A 60 mm long stator core is stacked from this part and surrounds a six-pole rotor 38 mm across that turns at 4,000 rpm, so its flux changes at 200 Hz. It carries nine coils of 0.63 mm wire, one to a tooth, each with sides 3.8 mm thick and 6.9 mm deep over a 0.5 mm liner; outside, a warm aluminium housing with a 70 mm bore is shrunk over the core, and an M4 set screw reaches in to 33.5 mm from the axis, behind a tooth, to stop it turning. About 240,000 are needed a year, for 2,000 motors.

At 200 Hz and 1.5 T, eddy loss in 0.5 mm M400-50A is (π × 1.5 × 200 × 0.0005)² / (6 × 0.42e-6 × 7,700) = 11 W/kg. Thinner sheet loses less but means more pieces. The strip is bought with bonding varnish, and a progressive die punches the bore first and the rim last, with pilots that hold the strip true between the two, which keeps the air gap even.

The bore is 39 mm, 0.5 mm clear of the rotor. The rim is 70.1 mm, for 0.1 mm of shrink.

Teeth are 6.5 mm wide with parallel sides, so a coil fits along its whole depth. Neighbouring coils keep about 0.6 mm between them at the tight inner end. The yoke takes half a tooth's flux each way and is 3.9 mm at its thinnest, over half of 6.5. Slots open 2.4 mm for the wire. One notch, 4.3 mm wide and 2 mm deep, lines up the sheets and clears the set screw's tip by 0.5 mm.

The part in CadQuery (millimetres):

```python
"""Stator lamination."""

import math
import cadquery as cq

STATOR_D = 70
LOCK_ANGLE = 315
SLOTS = 9
SHEET_T = 0.5
FIRST_TOOTH = 75
SHRINK, STATOR_BORE, NOTCH_W, NOTCH_DEPTH = 0.1, 39, 4.3, 2
TOOTH_W, SHOE_AT, YOKE_AT, SLOT_MOUTH, SLOT_R = 6.5, 20.7, 29.3, 2.4, 0.9


def slot_outline():
    """A slot between two teeth, about +x."""
    half = math.radians(180 / SLOTS)
    (shoe_x, shoe_y), (yoke_x, yoke_y) = (
        (
            u * math.cos(half) + TOOTH_W / 2 * math.sin(half),
            u * math.sin(half) - TOOTH_W / 2 * math.cos(half),
        )
        for u in (SHOE_AT, YOKE_AT)
    )
    stretch = 1 / math.cos(half)
    points = [
        (SHOE_AT * stretch, 0),
        (shoe_x, -shoe_y),
        (yoke_x, -yoke_y),
        (YOKE_AT * stretch, 0),
        (yoke_x, yoke_y),
        (shoe_x, shoe_y),
    ]
    return cq.Sketch().polygon(points + points[:1]).vertices().fillet(SLOT_R)


def slotted_ring(bore, outside):
    mouth = (
        cq.Workplane("XY")
        .center(SHOE_AT, 0)
        .rect(YOKE_AT - SHOE_AT, SLOT_MOUTH)
        .extrude(SHEET_T)
    )
    slot = cq.Workplane("XY").placeSketch(slot_outline()).extrude(SHEET_T).union(mouth).val()
    return (
        cq.Workplane("XY")
        .circle(outside / 2)
        .circle(bore / 2)
        .extrude(SHEET_T)
        .polarArray(0, 180 / SLOTS, 360, SLOTS)
        .cutEach(lambda loc: slot.moved(loc))
    )


def notch():
    """Behind a tooth: lines up the sheets in the stack, and takes the set screw."""
    return (
        cq.Workplane("XY")
        .box(2 * NOTCH_DEPTH, NOTCH_W, SHEET_T, centered=(True, True, False))
        .edges("|Z")
        .fillet(0.4)
        .translate((STATOR_D / 2, 0, 0))
        .rotate((0, 0, 0), (0, 0, 1), LOCK_ANGLE - FIRST_TOOTH)
    )


result = slotted_ring(STATOR_BORE, STATOR_D + SHRINK).cut(notch())
```
